Under the pan motor of a drone's camera mount, leads bend from the motor's hollow shaft into an arm, and screw heads lie open. A cover has to close that place. It turns with arm and motor. Datum: the pan axis, at the flat underside of the arm; z up, y to the rear.

- The motor's turning case is 40 mm across, from z = 5.8 upward for 14.5 mm.
- The arm leaves to the rear. Under the motor it reaches from x = -12 to 11 and is 5.8 mm high; only behind y = 23.5 is it 12 mm high, and reaches x = 11.9 with its lid.
- The leads enter the arm by a slot 5.4 mm wide, from y = 6.5 to 28.5. It is open below all along, but above only as far as y = 22.6; behind that the arm closes over it.
- An M2.5 thread in the arm's underside, at y = -13.3, is free to use.
- The camera's corner swings past 1.9 mm below the underside at the end of its travel.
- Dust and showers; no load but a knock in transport.
- It shows, so it should look like part of the motor.
- 200 a year.

With 1.9 mm below the arm, the floor is what matters: it is 1.8 mm, just enough to sink an M2.5 countersunk head, so nothing stands out toward the camera. The margin there is only about 0.1 mm at the camera's stop, and that needs checking on the first assembly.

A round cup matches the motor and is quick to turn, so it is 6061, black anodised. It is 43 mm outside with a 1.2 mm wall. The bore of 40.6 mm leaves 0.3 mm round the motor's case, too narrow for much dust, and since both turn together nothing rubs. At 14 mm tall it overlaps the case by 6.4 mm, which gives dust a long way in. The cup is open upward, though, so water running down the motor can creep into the gap; that is to be tested.

One milled slot, 24.4 mm wide, lets the arm out to the rear with 0.2 mm on one side and 1.2 mm on the other. Dust that comes in there reaches only the space beside the arm, not the leads or the screw heads. One screw is enough, because the slot keeps the cup from turning on it one way, and the motor's case the other.

The cup doesn't close all of the leads' slot, though. It ends at y = 21.5, so by itself it would leave the last 7 mm of that slot open below, and 2.6 mm open above, just behind the motor's case. The upper gap is out of its reach, since it goes on from below, past the arm. So the slot is filled round the leads with neutral-cure silicone, from y = 19 to its rear end, flush with the arm's underside and, behind the case, with its top. The filling laps the cup's floor by 2.5 mm and the motor's case by 1 mm. It sets before the cup goes on, so that the cup doesn't stick and still comes off by its one screw. To change a lead, though, the silicone has to be cut out. The model below is the cup alone, without the filling.

The model, in CadQuery:

```python
"""Yaw cover. z = 0 is its own underside, 1.8 mm below the arm's."""

import cadquery as cq

CLEAR = {2: 2.4, 2.5: 2.9, 3: 3.4, 4: 4.5}
SINK = {2.5: 5.6, 3: 6.72, 4: 8.96}
YAW_COVER_D = 43
YAW_COVER_H = 14
YAW_COVER_WALL = 1.2
YAW_ARM_X = (-12, 11)
YAW_COVER_SCREW = -13.3

COVER_FLOOR = 1.8

cover = (
    cq.Workplane("XY")
    .circle(YAW_COVER_D / 2)
    .extrude(YAW_COVER_H)
    .faces("<Z")
    .chamfer(0.6)
    .faces(">Z")
    .chamfer(0.3)
    .faces(">Z")
    .workplane(origin=(0, 0, 0))
    .hole(YAW_COVER_D - 2 * YAW_COVER_WALL, YAW_COVER_H - COVER_FLOOR)
)

# the arm leaves here, its leads' slot filled with silicone from y = 19 back
arm_opening = (
    cq.Workplane("XY")
    .box(2 * (0.2 - YAW_ARM_X[0]), YAW_COVER_D, YAW_COVER_H - COVER_FLOOR, centered=(True, False, False))
    .translate((0, 0, COVER_FLOOR))
)
cover = cover.cut(arm_opening)

cover = (
    cover.faces("<Z")
    .workplane(origin=(0, YAW_COVER_SCREW, 0))
    .cskHole(CLEAR[2.5], SINK[2.5], 90)
)

result = cover
```
